- Six of these hold a tubular hose rack above a vehicle's fender.
- The fender is 2 mm steel sheet with a 6.6 mm hole under each post. Datum: its upper face.
- The rack's rail is a 16 mm mild steel tube. Its axis runs 35 mm above the datum, straight over the hole.
- The rack is made as one welded unit and must come off the fender from below, with M6 × 12 screws.
- Load: a 12 kg hose roll in a 3 g jolt, 350 N. Assume that it all acts sideways on one post, at the rail's axis.
- Wet, muddy, often hosed down.
- 720 a year.

Rail and fender fix the height: 35 less half the tube leaves 27. The rest is a plain round post, turned from S235 bar so that it welds to the mild steel rail.

- **Diameter:** 14. It is narrower than the 16 tube, so the weld has the tube's flank to sit on.
- **Foot:** flat, and wide enough to resist tilting. The side load gives 350 × 35 = 12,250 N mm. About the edge of the chamfered foot, 6.5 from the axis, that pulls the screw with 1,885 N, or 94 MPa on an M6's 20 mm².
- **Thread:** M6, 12 deep. The screw passes 2 of sheet and engages over 10, so it never bottoms. The hole is blind, which keeps water out from above.
- Both ends have a 0.5 chamfer.

CAD program (build123d, mm):

```python
"""Rack post."""

from build123d import *

PITCH = {3: 0.5, 4: 0.7, 5: 0.8, 6: 1, 8: 1.25, 10: 1.5, 12: 1.75, 16: 2}  # metric coarse
RACK_H = 35
RACK_D = 16
CUT = Mode.SUBTRACT


def outline(*points, plane=Plane.XY):
    """A closed sketch through corners (x, y); a third number rounds the corner, or chamfers it if negative."""
    if sum(a[0] * b[1] - b[0] * a[1] for a, b in zip(points, points[1:] + points[:1])) < 0:
        points = points[::-1]
    with BuildSketch(plane) as sketch:
        Polygon(*[p[:2] for p in points], align=None)
        for x, y, size in (p for p in points if len(p) == 3):
            (fillet if size > 0 else chamfer)(sketch.vertices().sort_by_distance((x, y, 0))[0], abs(size))
    return sketch.sketch


def turned(*points):
    """Half the section of a round piece, through corners (diameter, z)."""
    return outline(*[(p[0] / 2, *p[1:]) for p in points], plane=Plane.XZ)


def tap(d, depth, places, fine=None):
    """Blind tapped holes; the tap drill goes three pitches deeper."""
    pitch = fine or PITCH[d]
    core, end = d - pitch, depth + 3 * pitch
    with BuildPart(mode=Mode.PRIVATE) as hole:
        revolve(turned((0, 0), (d, 0), (d, -depth), (core, -depth), (core, -end), (0, -end - 0.18 * core)))
    with Locations(*places):
        add(hole.part, mode=CUT)


with BuildPart() as post:
    revolve(turned((0, 0), (14, 0, -0.5), (14, RACK_H - RACK_D / 2, -0.5), (0, RACK_H - RACK_D / 2)))
    tap(6, 12, [Rot(180, 0, 0)])

result = post.part
```
